A stack of card slip sheets, 1200 × 800 mm, 100 mm high and 13 kg, lies on this piece while a robot lifts sheets off by suction. It is tilted 20°, with a long edge lowest. From the centre of its upper face, two 30 mm wide rails run across underneath at ±372 mm, each 760 mm long. Four guide feet, 56 mm wide, reach from the rails to the short ends at ±170 mm. Two stops hold the stack at the lower edge, and leave a space there 10 mm wide and 26 mm deep below the upper face. Operators refill it by hand in a hall that is wiped down. The yearly need is 48.

The sheets need a flat bed of their own size, so the tray is 1200 × 800 mm. I make it from one 2 mm sheet of stainless 304, laser-cut and folded.

Both long edges are folded down 24 mm. That stiffens them over the full 1200 mm, gives the refilling hand a rounded bend, and fits the 26 mm space at the stops. The lips clear the rail ends by 18 mm. The short ends stay plain, since the guide feet support them.

Between the rails 714 mm is free. A plain strip of the sheet, without help from the lips, would sag about 7.5 mm under its own weight and the stack's, 288 N/m² together. Card follows that easily, so ribs are not worth their welds. Cut edges are broken by 0.3 mm. There are no holes: rails, guides and stops are welded from below and in front.

The model, in CadQuery:

```python
"""Tray."""

import cadquery as cq

EDGE_BREAK = 0.3  # on the cut edges that a hand meets, where a piece is too large to be tumbled
LENGTH = 1200
WIDTH = 800
T = 2
LIP = 24
RADIUS = 2  # the inner bend radius


def make_tray():
    """A folded sheet with broken edges."""
    inside = (
        cq.Workplane("XY", origin=(0, 0, -LIP))
        .box(WIDTH - 2 * T, LENGTH, LIP - T, centered=(True, True, False))
        .edges("|Y and >Z")
        .fillet(RADIUS)
    )
    sheet = (
        cq.Workplane("XY", origin=(0, 0, -LIP))
        .box(WIDTH, LENGTH, LIP, centered=(True, True, False))
        .edges("|Y and >Z")
        .fillet(RADIUS + T)
        .cut(inside)
    )
    # all edges of the cut faces, except the short ones through the thickness
    return (
        sheet.faces("|Y or <Z")
        .edges()
        .filter(lambda edge: abs(edge.Length() - T) > 1e-6)
        .chamfer(EDGE_BREAK)
    )


result = make_tray()
```
